A wooden drawer in a bedside table hangs on two of these, one at each side, and slides on them by hand.

Datum: midway between two 2.5 mm pilot holes in the flat carrier face, which are at y −115 and y +115. Y runs to the rear.

- The drawer side has a groove 20 mm high and 6 mm deep. Its mouth is 2 mm from the carrier face, and its upper wall, 9.5 mm above the pilot holes, must rest on this part.
- With the drawer shut, the groove's closed front end is at y −171. The drawer must stop there, and it opens 200 mm.
- A panel stands behind, at y +154.
- When put back, a drawer may lie 2 mm off in any direction and must still find its way on.
- Worst load, drawer open: 185 N down near the front end, 111 N up at y −49.
- It must slide easily for years without oil on the contents.
- 2,400 a year, for left and right alike.

Sliding and wear point to a dense, close-grained wood, so this is beech, sawn to one section and finished with a hard, dry wax.

It is 19 mm high, which leaves 1 mm free below it in the groove, and 7 mm thick, so it reaches 5 mm into the groove and clears its floor by 1 mm. The front end, at y −171, is the drawer's inward stop. A length of 320 mm ends 5 mm short of the rear panel.

The nose does the finding. It tapers 3.5 mm above and below over 8 mm, and its face is bevelled 2 mm. Together with the 1 mm of clearance, both exceed the 2 mm that a drawer can be off.

The worst load acts behind the taper, 48 mm in front of the first screw: 185 × 48 = 8,900 Nmm, or 21 MPa at the screw hole. The lift at y −49 bends it the same way, so the rear screw holds it down with (185 × 48 + 111 × 66) / 230 = 70.5 N. The moment therefore peaks at y −49: 70.5 × 164 = 11,600 Nmm, or 27 MPa in the full 7 × 19 mm section. Beech carries several times that.

Two 3.8 mm holes take 3.5 mm screws, countersunk so the heads stay clear of the groove. Top and bottom are alike, so one piece serves either hand.

The part in CadQuery (millimetres):

```python
"""Runner. Along x, which is the brief's y, with its origin midway between the screws and the carrier face at z = 0."""

import math
import cadquery as cq

TOP_D = 380
OVERHANG = 12
CASE_D = TOP_D - 2 * OVERHANG
LIP = 7
GROOVE_H = 20
GROOVE_PLAY = 1
RUNNER_L, RUNNER_H, RUNNER_T = 320, GROOVE_H - GROOVE_PLAY, 7
NOSE_Y = LIP - CASE_D / 2  # the noses stop the drawer fronts flush
NOSE_L, NOSE_TAPER, NOSE_BEVEL, NOSE_ANGLE = 8, 3.5, 2, 30  # they lead in a drawer from anywhere in its opening
RUNNER_HOLES = (-115, 115)
SCREW_HOLE = 3.8
COUNTERSINK = 7.2

outline = [
    (NOSE_Y, -RUNNER_H / 2 + NOSE_TAPER),
    (NOSE_Y + NOSE_L, -RUNNER_H / 2),
    (NOSE_Y + RUNNER_L, -RUNNER_H / 2),
    (NOSE_Y + RUNNER_L, RUNNER_H / 2),
    (NOSE_Y + NOSE_L, RUNNER_H / 2),
    (NOSE_Y, RUNNER_H / 2 - NOSE_TAPER),
]
bevel = (
    cq.Workplane("XZ", origin=(NOSE_Y, 0, RUNNER_T))
    .polyline([(0, 0), (0, -NOSE_BEVEL), (NOSE_BEVEL / math.tan(math.radians(NOSE_ANGLE)), 0)])
    .close()
    .extrude(RUNNER_H, both=True)
)
runner = (
    cq.Workplane("XY")
    .polyline(outline)
    .close()
    .extrude(RUNNER_T)
    .cut(bevel)
    .faces(">Z")
    .workplane(origin=(0, 0, RUNNER_T))
    .pushPoints([(x, 0) for x in RUNNER_HOLES])
    .cskHole(SCREW_HOLE, COUNTERSINK, 90)
)

result = runner
```
